Eleven driven rollers lie aslant in a conveyor, at 14° to square, so that cartons drift to one side. Each turns on a fixed axle between two parallel rails; that axle is your part.

The rails' inner faces are 570 mm apart. The roller's bearings have a bore of 15.1 mm. An M8 x 16 screw with a 1.6 mm washer comes square through each 3 mm rail. Its hole is 1.6 mm off the point where the axle's centre line meets the rail: downstream at the near rail, upstream at the far one.

A chain wheel sits 49 mm from the far end. At the motor's peak its chain pulls with up to 800 N; the carton's weight is small beside this. The axle must not turn with the roller or loosen its screws. It has to stay free of rust in a dry hall. At 200 conveyors a year, that is 2,200 pieces.

Screws that enter square to the rails meet the axle at 14°. Sawing both ends at that angle lets them lie flat on the rails, and a slanted face can't rotate against a flat rail, so the axle is locked without a flat or a pin.

It is 15 mm bright bar of S235, zinc plated, and 570 / cos 14° = 587.4 mm long on its centre line.

The M8 threads stand square to the cuts and are 13 mm deep; the screw uses 11.4. Over that depth a thread drifts 3.1 mm sideways in the bar. It starts 1.6 mm off the middle and ends about as far on the other side, which leaves at least 1.7 mm of wall, even beside the drill's end. Started in the middle, it would leave less than 0.5.

The chain bends the axle with 800 x 49 x 538 / 587 = 36 N m. On 331 mm³ that is 108 MPa, under half the steel's yield.

CAD program (CadQuery, mm):

```python
"""Roller axle."""

import math
import cadquery as cq

PITCH = {8: 1.25}
CONV_W = 576
RAIL_T = 3
SKEW = 14
AXLE_D, AXLE_L = 15, (CONV_W - 2 * RAIL_T) / math.cos(math.radians(SKEW))
AXLE_SHIFT = 1.6  # the slanting threads start off the axle's middle and keep their wall


def tapped(spot, way, m, depth):
    plane = cq.Plane(origin=spot, xDir=(0, 1, 0), normal=way)
    drilled = cq.Workplane(plane).circle((m - PITCH[m]) / 2).extrude(depth + 3 * PITCH[m])
    return drilled.union(cq.Workplane(plane).circle(m / 2).extrude(depth))


def roller_axle_bores():
    """The threads stand square to the rails, and so aslant in the axle."""
    s, c = math.sin(math.radians(SKEW)), math.cos(math.radians(SKEW))
    way, shift = cq.Vector(-s, 0, c), cq.Vector(c, 0, s) * AXLE_SHIFT
    return [tapped(shift, way, 8, 13), tapped(cq.Vector(0, 0, AXLE_L) - shift, way * -1, 8, 13)]


rise = AXLE_D * math.tan(math.radians(SKEW))
between_rails = (
    cq.Workplane("XZ")
    .polyline([(-AXLE_D, -rise), (AXLE_D, rise), (AXLE_D, AXLE_L + rise), (-AXLE_D, AXLE_L - rise)])
    .close()
    .extrude(AXLE_D, both=True)
)

axle = (
    cq.Workplane("XY", origin=(0, 0, -10))
    .circle(AXLE_D / 2)
    .extrude(AXLE_L + 20)
    .intersect(between_rails)
)
for bore in roller_axle_bores():
    axle = axle.cut(bore)

result = axle
```
